Please design the right-hand wall of a bench machine's cover. Coordinates are y from the outside of the front panel and z from the bench.

The wall joins the edge of a 1.2 mm sheet-steel roof for good. The roof's upper face lies at z = 215 from y = -25 to 155, climbs at 65 degrees to z = 245 at y = 169, and runs on to y = 370. Its bends have a radius of 1.2 mm at the foot of the step and 2.4 mm at the top. The rear panel's outside is at y = 370.

At the bottom the wall lies against the edge of a base plate between z = 50 and 58, with M3 threads at y = 13 and 357, z = 54. A pressure gauge of 41 mm diameter sits just inside the wall at y = 127, z = 143, and must be readable. Plugs at about z = 75 on the front panel are handled daily. The cover comes off for repairs. 400 needed yearly.

This is a flat plate, so laser cutting gives its outline and all its holes in one step. The material is the same as the roof's, 1.2 mm mild steel, for an easy weld and one coat of paint over both. Laser cutting leaves the edges sharp, where hands reach for the plugs and lift the cover. So a second step, with a deburring tool before painting, breaks the front, rear and lower edges and the rim of the gauge's hole by 0.25 mm on both faces. The upper edge stays square for its weld.

The upper edge repeats the roof's outline, with R1.2 and R2.4 at the step, so the weld seam has no gap at the bends. The front edge slopes from 25 mm before the panel at the top to 6 mm at the foot. The hood is closed at its side, while the plugs low on the panel stay easy to grip.

The gauge is read through a 44 mm hole, 1.5 mm larger all round. It stays inside the wall, so the cover lifts off past it. The two screw holes are slots, 6 mm long and 3.4 mm high. They take up the length error of a welded cover against threads drilled in the base, and still set its height.

The model, in CadQuery:

```python
"""Right side, drawn flat: x is the brief's y, y is its z, and z = 0 is the wall's inner face."""

import math
import cadquery as cq

LENGTH = 370
FOOT_H = 50
SHEET, PLATE = 1.2, 8
EDGE_BREAK = 0.25  # on the cut edges that a hand meets; the upper edge stays square for its weld
LOW_TOP, HIGH_TOP = 215, 245
STEP_Y, STEP_ANGLE = 155, 65
STEP_TOP_Y = STEP_Y + (HIGH_TOP - LOW_TOP) / math.tan(math.radians(STEP_ANGLE))
HOOD, SKIRT = 25, 6  # how far the cover stands before the front panel, at its top and at its foot
EDGE_Z = FOOT_H + PLATE / 2  # the screws in the base plate's edges
COVER_SCREWS_Y = (13, LENGTH - 13)
GAUGE_Y, GAUGE_Z, GAUGE_HOLE = 127, 143, 44
CLEARANCE = {2: 2.2, 2.5: 2.9, 3: 3.4, 4: 4.5, 5: 5.5}
COVER_LINE = [(LENGTH, HIGH_TOP), (STEP_TOP_Y, HIGH_TOP), (STEP_Y, LOW_TOP), (-HOOD, LOW_TOP)]

side = (
    cq.Workplane("XY")
    .polyline([(-SKIRT, FOOT_H), (LENGTH, FOOT_H), *COVER_LINE])
    .close()
    .pushPoints([(y, EDGE_Z) for y in COVER_SCREWS_Y])
    .slot2D(6, CLEARANCE[3])
    .pushPoints([(GAUGE_Y, GAUGE_Z)])
    .circle(GAUGE_HOLE / 2)
    .extrude(SHEET)
)

# the bends of the step
side = side.edges(cq.selectors.NearestToPointSelector((STEP_TOP_Y, HIGH_TOP, SHEET / 2))).fillet(2 * SHEET)
side = side.edges(cq.selectors.NearestToPointSelector((STEP_Y, LOW_TOP, SHEET / 2))).fillet(SHEET)

# the hood, foot and far edges, then the gauge hole's rim, on both faces
side = side.faces("|Z").edges("<X or >X or <Y").chamfer(EDGE_BREAK)
side = side.faces("|Z").edges(cq.selectors.RadiusNthSelector(-1)).chamfer(EDGE_BREAK)

result = side
```
